- Hollow screw that leads a 7.5 mm cable out of an actuator's cover and compresses the rubber sleeve round it.
- Datum: z = 0 on the cover's outer face; negative is inward.
- Cover: M16 x 1.5 thread down to z = -9.5, then a 14.5 mm bore to a floor at -17.5. The boss's face is 20 mm across. Beside it the cover's dome rises to z = 18, 12.9 mm from the screw's axis, and the actuator's tube runs past, 16 mm from the axis.
- Rubber sleeve: lies on that floor and must be pressed to 8.0 mm long when this part seats. Free, it is 9.0 mm long and 14.4 mm across at its foot, 14.1 mm at its top, with a hole of 7.2 to 7.0 mm.
- Axial push from the sleeve: about 180 N, and more if the rubber fills its room.
- Tightened with an open spanner after the cable is through; it must not cut the jacket.
- Outdoors, in spray and sun, -25 to +65 °C.
- Quantity: 20,000 a year.

The sleeve needs 8.0 mm above a floor at -17.5, so the screw's nose must end at -9.5. The flange then acts as the stop, and the fitter can't choose the squeeze.

180 N is little for an M16 thread, so black acetal should be strong enough; a sleeve that fills its room is to be tested. A sleeve 14.4 mm across at its foot more than fills it: it has 1,075 mm³ of rubber, and the room round the cable is 968 mm³ at 8.0 mm long, so it can hold the flange off its seat, with far more than 180 N. So I ask the sleeve's designer to slim it to 13.8 mm at its foot, with the same taper; its 957 mm³ then just fit. Acetal doesn't corrode and is kind to the jacket. I turn the screw from bar, which gives a clean thread without a mould's parting line.

The nose is 14.1 mm across, to run freely in the 14.5 mm bore. The thread ends at -7, and under the flange a relief, 13.8 mm across and 2 mm long, lets the threading tool run out and the flange seat flat. The wall there is 2.8 mm. The hole is 8.2 mm, 0.35 mm clear of the cable a side, and is chamfered at the outside where the cable bends. Two flats, 17 mm apart, on the 20 mm flange are for a key, because an open spanner can't turn them directly: its jaws are about 9 mm thick, the dome leaves 4.4 mm beside a flat, and two flats need half a turn between grips. So the fitter gets a tubular steel key that slips over the cable: 24 mm across and 40 mm long, with a 10 mm hole, rounded at both ends to spare the jacket, a 17 mm slot, 2.8 mm deep, across its end, and a 19 mm hexagon on its top 20 mm, above the dome, for the spanner. It clears the dome by 0.9 mm, and the 3 mm flange keeps it 0.2 mm off the cover. The model below has only the screw.

CAD program (CadQuery, mm):

```python
"""Cable outlet. A hollow screw that squeezes the cable seal until its flange seats on the cover's outer face; z = 0 is the flange's underside"""

import cadquery as cq

OUTLET_D = 20
OUTLET_FLANGE = 3
GLAND_D = 16
GLAND_PITCH = 1.5
GLAND_L = 7
GLAND_RELIEF = (13.8, 2)
GLAND_NOSE = 2.5
GLAND_FLATS = 17  # for the slotted tubular key: the dome leaves no room for a spanner's jaws
CABLE_HOLE = 8.2
GLAND_BORE = GLAND_D - GLAND_PITCH

flange, thread, nose, hole, end = OUTLET_D / 2, GLAND_D / 2, GLAND_BORE / 2 - 0.2, CABLE_HOLE / 2, -GLAND_L - GLAND_NOSE
relief, relief_z = GLAND_RELIEF[0] / 2, -GLAND_RELIEF[1]
screw = (
    cq.Workplane("XZ")
    .polyline([(hole + 1, OUTLET_FLANGE), (flange - 0.7, OUTLET_FLANGE), (flange, OUTLET_FLANGE - 0.7), (flange, 0), (relief, 0), (relief, relief_z), (thread, relief_z),
               (thread, thread - nose - GLAND_L), (nose, -GLAND_L), (nose, end), (hole, end), (hole, OUTLET_FLANGE - 1)])
    .close()
    .revolve(360, (0, 0, 0), (0, 1, 0))
    .intersect(cq.Workplane("XY").box(2 * OUTLET_D, GLAND_FLATS, 2 * OUTLET_D))
)

result = screw
```
